We need the piece that hangs a stainless boarding ladder on a boat's transom, two per ladder and 40,000 a year. Take the pivot axis as datum: it runs level, 23 mm off the hull. A 22 mm tube ends 13 mm past that axis on the hull side and must swing up 100 degrees from level, turning on a bolt with a 7.9 mm plain shank that is 30 mm long between its head and its shoulder. A 1.6 mm nylon washer sits on each side of the tube. Away from the hull the tube runs straight for 20 mm from the axis, then bends down at a 75 mm centreline radius. Two M6 hull bolts lie 24 mm above and below the axis. A climber loads the pivot with up to 1,150 N down and 700 N away from the hull, in salt water and within reach of bare hands.

The bolt should be held on both sides of the tube, so the bracket is a U with its base on the hull. The shank sets it 30 mm wide outside. In 2 mm sheet that leaves 26 mm inside: the tube, two washers and 0.4 mm of play a side.

It is 316 for the salt. At 40,000 a year a progressive die pierces, folds and cuts it, with a 2 mm inside bend radius. The die leaves the cut edges sharp, so each bracket is then deburred and polished until they are smooth to a bare hand. The pivot holes are punched before folding, so they are 8.2 mm, to let the shank through both cheeks.

The combined load is about 1,350 N, and bears at 1,350 / (2 × 2 × 7.9) = 43 MPa. The tube's end corner sweeps a 17 mm radius, and the base's inner face is 21 mm from the axis, so the end swings free. At 100 degrees the tube's upper side, by then turned to the hull, reaches 15.5 mm from the axis and comes to rest on the upper hull bolt: a 4 mm hex head on a 1.6 mm washer stands at 21 - 5.6 = 15.4 mm. A 6 mm cap head would stop the tube about 4 degrees early, so the hull bolts must have hex heads. The base is 65 mm long with 6.6 mm holes. The cheeks arch out to 33 mm from the hull, with no sharp corner at the front.

The part in CadQuery (millimetres):

```python
"""Bracket. The origin lies on the hull, level with the pivot axis; y runs away from the hull and z up, so the axis is at y = 23."""

import cadquery as cq

HULL_Y = 118  # the hull's place on the whole ladder; only its distance from the pivot counts here
PIVOT_Y = HULL_Y - 23
GRIP = 30  # over the cheeks, as long as the bolt's shank
BRACKET_L, BRACKET_DEPTH, BRACKET_END = 65, 33, 16
BRACKET_T, BRACKET_BEND, BRACKET_CORNER = 2, 2, 4
BRACKET_IN = GRIP / 2 - BRACKET_T
BRACKET_HOLE = 8.2  # punched before the cheeks are folded
HULL_HOLE, HULL_PITCH = 6.6, 48  # ISO 273 medium holes for the installer's M6 hull bolts


def cross_hole(y, z, d):
    """The path of the punched holes through both cheeks, along x."""
    return cq.Workplane("YZ").center(y, z).circle(d / 2).extrude(GRIP, both=True)


def bracket_side():
    """The bracket from the side, with the hull at 0."""
    half = BRACKET_L / 2
    return (
        cq.Workplane("YZ")
        .moveTo(BRACKET_END, half)
        .lineTo(0, half)
        .lineTo(0, -half)
        .lineTo(BRACKET_END, -half)
        .threePointArc((BRACKET_DEPTH, 0), (BRACKET_END, half))
        .close()
    )


channel = (
    cq.Workplane("XY")
    .box(2 * BRACKET_IN, 2 * BRACKET_DEPTH, 2 * BRACKET_L, centered=(True, False, True))
    .edges("|Z and <Y")
    .fillet(BRACKET_BEND)
    .translate((0, BRACKET_T, 0))
)

bracket = (
    bracket_side()
    .extrude(GRIP / 2, both=True)
    .edges("|X")
    .edges(">Y")
    .fillet(BRACKET_CORNER)
    .edges("|Z and <Y")
    .fillet(BRACKET_BEND + BRACKET_T)
    .cut(channel)
    .cut(cross_hole(HULL_Y - PIVOT_Y, 0, BRACKET_HOLE))
)

hull_holes = (
    cq.Workplane("XZ")
    .rarray(1, HULL_PITCH, 1, 2)
    .circle(HULL_HOLE / 2)
    .extrude(BRACKET_DEPTH, both=True)
)

result = bracket.cut(hull_holes)
```
